Datum: the pivot's centre. X runs along the cylinder, Y along the pivot pin, Z up.

- Job: ties the rear end of a robot's balancing cylinder to its pivot pin.
- Cylinder tube: steel, 76 mm outside and 60 inside, starting at x = 72 mm. The joint is permanent.
- Bearing: sealed roller bearing 40 × 68 × 38 mm, centred at y = 0, pushed in from −Y.
- Pin: a 56 mm shoulder fills y = 19 to 40 mm, where the column's face begins. That face is the end of a round boss, 114 mm across and 10 mm high, centred on the pin.
- Cover: a 50 mm plug from y = −19 to −36 mm, then a 124 mm disc.
- The air space behind the piston must breathe through an M10×1 filter that points up.
- Load: 39 kN pull at most, while swinging through about 28°.
- Fine dust and water mist. 1,500 a year.

The eye is welded to the tube, so it is a weldable steel casting, preheated for the weld. Sand casting gives the ring and its round neck in one piece.

The neck ends in a 12 mm deep socket that centres the tube. Its wall is 7 mm thick, and 39 kN over that 1,810 mm² ring makes about 22 MPa.

The ring is 140 mm across and 70 mm wide, 5 mm clear of the column and 1 mm clear of the cover's disc. The neck is wider, 90 mm, and reaches 5 mm past the plane of the column's face. Its cone passes the edge of that face with only 2.4 mm to spare. The cone and the boss's side are both as cast, and if each is 2 mm out they can touch. So the column's edge must get a 3 mm chamfer at 45°, cut along with its face, which opens the gap to 4.2 mm. On the other side the 128 mm facing cut keeps the neck and the ring's rim 2 mm clear of the disc's edge. The bearing seat is bored from the cover's side and ends in a shoulder at y = 19 mm. Beyond it the hole stays as cast, about 60 mm wide, so the pin's shoulder passes with 2 mm to spare all round.

A 6 mm hole from the socket's floor meets a 5 mm hole from the filter's thread on top, and so vents the cylinder without another pipe.

The part in CadQuery (millimetres):

```python
"""Rear eye."""

import math
import cadquery as cq

TIGHT = 0.02
BEARING_D = 68
BEARING_WIDTH = 38
CYLINDER_D = 76
TUBE_FROM = 72
EYE_D = 140
EYE_WIDTH = 70
BREATHER_PORT = (61, 0, 38)


def drill_point(d):
    return d / 2 / math.tan(math.radians(70))


# casting, with 2 mm of stock on the outer face
half_width = EYE_WIDTH / 2
outer_stock = 2
ring = (
    cq.Workplane("XY")
    .polyline([
        (29, 0),
        (31, -half_width - outer_stock),
        (EYE_D / 2 - 2, -half_width - outer_stock),
        (EYE_D / 2, 0),
        (EYE_D / 2 - 2, half_width),
        (31, half_width),
    ])
    .close()
    .revolve(360, (0, 0, 0), (0, 1, 0))
    .edges(cq.selectors.RadiusNthSelector(2))
    .fillet(4)
)

# the cone runs into the cylinder with a 6 mm radius
slope = math.atan2(45 - 28, 68 - 45)
tangent = 6 * math.tan(slope / 2)
socket = (
    cq.Workplane("XY")
    .moveTo(45, 0)
    .lineTo(45, 28)
    .lineTo(68 - tangent * math.cos(slope), 45 - tangent * math.sin(slope))
    .tangentArcPoint((68 + tangent, 45), relative=False)
    .lineTo(TUBE_FROM + 12, 45)
    .lineTo(TUBE_FROM + 12, 0)
    .close()
    .revolve(360, (0, 0, 0), (1, 0, 0))
)
eye = ring.union(socket)

# outer face
outer_face = cq.Workplane("XZ", origin=(0, -half_width, 0)).circle(128 / 2).extrude(12)

# bearing seat, with a 1 mm lead
seat_r = (BEARING_D - TIGHT) / 2
seat_end = BEARING_WIDTH / 2
bearing_seat = (
    cq.Workplane("XY")
    .polyline([
        (0, -half_width),
        (seat_r + 1, -half_width),
        (seat_r, -half_width + 1),
        (seat_r, seat_end),
        (0, seat_end),
    ])
    .close()
    .revolve(360, (0, 0, 0), (0, 1, 0))
)

tube_socket = cq.Workplane("YZ", origin=(TUBE_FROM, 0, 0)).circle((CYLINDER_D + 0.1) / 2).extrude(12 + 4)

# the room behind the piston breathes through the fitting on top
vent = (
    cq.Workplane("XY", origin=(TUBE_FROM, 0, 0))
    .polyline([(0, 0), (0, 3), (-18, 3), (-18 - drill_point(6), 0)])
    .close()
    .revolve(360, (0, 0, 0), (1, 0, 0))
)

# breather: spot face, M10 x 1 thread and its pilot
breather = (
    cq.Workplane("XZ", origin=BREATHER_PORT)
    .polyline([
        (0, 14),
        (11, 14),
        (11, 0),
        (5, 0),
        (5, -10),
        (4.5, -10),
        (4.5, -12),
        (0, -12 - drill_point(9)),
    ])
    .close()
    .revolve(360, (0, 0, 0), (0, 1, 0))
)
vent_mouth = (
    cq.Workplane("XZ", origin=BREATHER_PORT)
    .polyline([(0, 0), (2.5, 0), (2.5, -38), (0, -38 - drill_point(5))])
    .close()
    .revolve(360, (0, 0, 0), (0, 1, 0))
)

result = (
    eye.cut(outer_face)
    .cut(bearing_seat)
    .cut(tube_socket)
    .cut(vent)
    .cut(breather)
    .cut(vent_mouth)
)
```
